A hub motor's fixed axle lies in a slot that is open downward. This part closes the slot and keeps the axle from turning.

- Datum: the axle's centre, 50 mm above the floor.
- Axle: 14 mm across, with a flat on its underside 6 mm below the centre.
- Carrier: 20 mm thick and 44 mm long at the slot. Its lower faces lie 5.5 mm below the centre, with an M6 thread 14 mm before and behind it.
- The motor's brake begins 1 mm outside the carrier's outer face.
- Torque: 9 N m either way, at starts and stops.
- The wheel must come out from below with common tools. Keep 20 mm clear of the floor, screw heads included.
- Quantity: 120 a year.

Torque reaches this part through the edge of a narrow flat. On a 14 mm axle the flat is 2 × √(7² − 6²) = 7.2 mm wide, so 9 N m presses on one edge with 9 / 0.0036 = 2,500 N.

A flat bar is enough: 20 x 48 x 8 mm, laser-cut from S355 plate and zinc plated. Between screws 28 mm apart, that force adds about 77 MPa to the bending from the clamping. The holes lie outside the most loaded section.

Tighten the screws to 4 N m only, with medium thread locker. Each then pulls with about 4 / (0.2 × 0.006) = 3,300 N, 10.4 mm from the flat's edge, which bends the bar to about 163 MPa. That makes 240 MPa in all, against a yield strength of 355 MPa, and the two screws' 6,700 N still exceeds the 2,500 N from the torque. The usual 10 N m for M6 would bend the bar to about 410 MPa, and it would yield.

The axle's flat stands 0.5 mm below the carrier's faces, so the bar bears on the axle first and the screws really clamp it. The 20 mm width matches the carrier and stays clear of the brake. Two 6.6 mm holes take M6 screws from below, and their heads end 30 mm above the floor.

The model, in build123d:

```python
"""Axle cap. Drawn onto the axle's flat, it takes the torque of motor and brake.

The axle runs along x. z = 0 is the bar's underside, 14 mm below the axle's centre.
"""

from build123d import *

CARRIER_T = 20
CARRIER_BOSS = 44
AXLE_CAP_T = 8
AXLE_SCREW_Y = 14
CLEAR = {3: 3.4, 3.5: 4, 4: 4.5, 5: 5.5, 6: 6.6, 8: 9}
HANGING = (Align.CENTER, Align.CENTER, Align.MAX)


def each(outer, inner):
    return [a * b for a in outer for b in inner]


def lifted(places, z):
    return each(places, [Pos(0, 0, z)])


def bore(places, d, depth):
    with Locations(*places):
        Cylinder(d / 2, depth, align=HANGING, mode=Mode.SUBTRACT)


AXLE_CAP_HOLES = [Pos(0, s * AXLE_SCREW_Y) for s in (1, -1)]


def block(size, corner):
    with BuildPart() as part:
        with BuildSketch():
            RectangleRounded(*size[:2], corner)
        extrude(amount=size[2])
    return part.part


with BuildPart() as cap:
    add(block((CARRIER_T, CARRIER_BOSS + 4, AXLE_CAP_T), 4))
    bore(lifted(AXLE_CAP_HOLES, AXLE_CAP_T), CLEAR[6], AXLE_CAP_T)

result = cap.part
```
